The rear of a field robot stands on two legs, each above a caster. Measured up the leg from its lower end, a square spigot of 35.7 mm enters for 80 mm and is bonded in, with a 6 mm cross pin at 30. A bracket receives the leg in a 41 mm wide opening at about 359, and holds it by two M8 bolts in sleeves, 13.9 mm across, at 450 and 685. Pin and bolts run across the robot.

The leg rakes 8 degrees, and its upper end lies under a level plate at 744 on the centre line. A caster held in a furrow bends it with 650 N m fore and aft at the opening; normal running puts 140 N m on the lower end. Rain and soil reach it, and 24 are needed a year.

A 40 x 40 x 2 tube fits the opening with 0.5 mm a side, and its 36 mm bore leaves 0.3 mm in all for glue round the spigot. Its section modulus is 3670 mm³, so 650 N m gives 177 MPa and the running load 38 MPa. Unwelded 6061-T6 tube yields at 240 MPa or more, so about a quarter is left. Weld heat would take much of it away, so the leg has no welds.

It is sawn square below and at 8 degrees above, to lie flat under the level plate. The holes for the sleeves are 14 mm, which leaves a thin film for bonding them. They and the pin hole lie on the middle of the side walls, where fore-and-aft bending is least.

All holes and the lower mouth are plugged during powder coating, because glue needs bare metal.

The model, in CadQuery:

```python
"""Rear leg."""

import math
import cadquery as cq

DECK_Z = 1190
THIN_WALL = 2
HEAD_T = 8
HEAD_Z = DECK_Z - HEAD_T
SLEEVE_HOLE = 14
REAR_LEG = 40
RAKE = 8
CASTER_R = 190
DROP = 145
SWIVEL_Z = CASTER_R + DROP
SWIVEL_L = 110
KNEE_Z = SWIVEL_Z + SWIVEL_L
KNEE_PIN_D, KNEE_PIN_AT = 6, 30  # a spring pin through leg and spigot, where the bending is nil
REAR_LEG_L = (HEAD_Z - KNEE_Z) / math.cos(math.radians(RAKE))
REAR_BOLTS = (450, 685)  # up the leg

half = REAR_LEG / 2
rise = half * math.tan(math.radians(RAKE))
bore = REAR_LEG - 2 * THIN_WALL

# the leg from the side, its top cut to the rake
leg = (
    cq.Workplane("XZ")
    .polyline([(-half, 0), (half, 0), (half, REAR_LEG_L + rise), (-half, REAR_LEG_L - rise)])
    .close()
    .extrude(half, both=True)
    .edges("|Z")
    .fillet(THIN_WALL)
    .cut(cq.Workplane("XY").rect(bore, bore).extrude(REAR_LEG_L + REAR_LEG))
)

knee_pin_hole = (
    cq.Workplane("XZ")
    .center(0, KNEE_PIN_AT)
    .circle(KNEE_PIN_D / 2)
    .extrude(REAR_LEG, both=True)
)
bolt_holes = (
    cq.Workplane("XZ")
    .pushPoints([(0, z) for z in REAR_BOLTS])
    .circle(SLEEVE_HOLE / 2)
    .extrude(REAR_LEG, both=True)
)

result = leg.cut(knee_pin_hole).cut(bolt_holes)
```
